Job: clamp the aramid yarn of one fibre leg onto a metal post, and give the jacket's heat-shrink tube something to hold.

Measured from the back of the plug's plastic body, the post is 2.5 mm in diameter and stands out 5.0 mm. The yarn lies round it. The 2.0 mm jacket starts at 6.8 mm. The part is threaded on the leg beforehand and slid forward over the spread yarn. Afterwards a shrink tube, 4 mm inside as supplied, comes over it from behind and must not slip off. A soft boot with a bore of 3.7 to 3.9 mm is then stretched over both.

The yarn pulls with 35 N. It is closed with a hand or bench tool, and must not spring open again. We use 800,000 a year.

A crimp needs metal that stays where it is pressed, so I use aluminium 3003, cut from drawn tube 3.5 mm outside with a 0.3 mm wall. The open bore of 2.9 mm leaves 0.2 mm a side round the post, enough to slide over the yarn.

It is drawn here as crimped. The front 4.4 mm is pressed to a hexagon, 3.1 mm over flats, which closes the bore to 2.6 mm and squeezes the yarn into 0.05 mm a side. This part lies wholly over the post, which backs up the crimp.

The sleeve is 7.5 mm long and ends 1.1 mm past the start of the jacket. Near that end it is pressed to a 3.0 mm waist with sloping sides. The heat-shrink tube draws down into the waist and locks there. The 3.5 mm outside fits in the supplied 4 mm tube.

The part in CadQuery (millimetres):

```python
"""Crimp sleeve. As crimped: a hexagon on yarn and post, and a waist round the jacket's end.

x runs backward along the fibre from the plug's nose; the back of the plug's plastic body is at x = 23.0.
"""

import math

import cadquery as cq

SLEEVE_X, CRIMP_END, SLEEVE_END = 23.4, 27.8, 30.9
SLEEVE_D, SLEEVE_WALL, CRIMP_FLATS, YARN_D, WAISTED_D = 3.5, 0.3, 3.1, 2.6, 3.0
SLEEVE_TAIL = [(28.6, SLEEVE_D), (29.1, WAISTED_D), (29.9, WAISTED_D), (30.4, SLEEVE_D), (SLEEVE_END, SLEEVE_D)]  # the heat-shrink locks into this waist


def turned(*outline):
    """Revolves an outline of (x, diameter) about the fibre's axis."""
    return (
        cq.Workplane("XY")
        .polyline([(x, d / 2) for x, d in outline])
        .close()
        .revolve(360, (0, 0, 0), (1, 0, 0))
    )


bore = [(SLEEVE_X, YARN_D), (CRIMP_END, YARN_D), *[(x, d - 2 * SLEEVE_WALL) for x, d in SLEEVE_TAIL]]
crimp = (
    cq.Workplane("YZ", origin=(SLEEVE_X, 0, 0))
    .circle(SLEEVE_D)
    .polygon(6, CRIMP_FLATS / math.cos(math.pi / 6))
    .extrude(CRIMP_END - SLEEVE_X)
)
sleeve = turned((SLEEVE_X, SLEEVE_D), *SLEEVE_TAIL, *reversed(bore)).cut(crimp)

result = sleeve
```
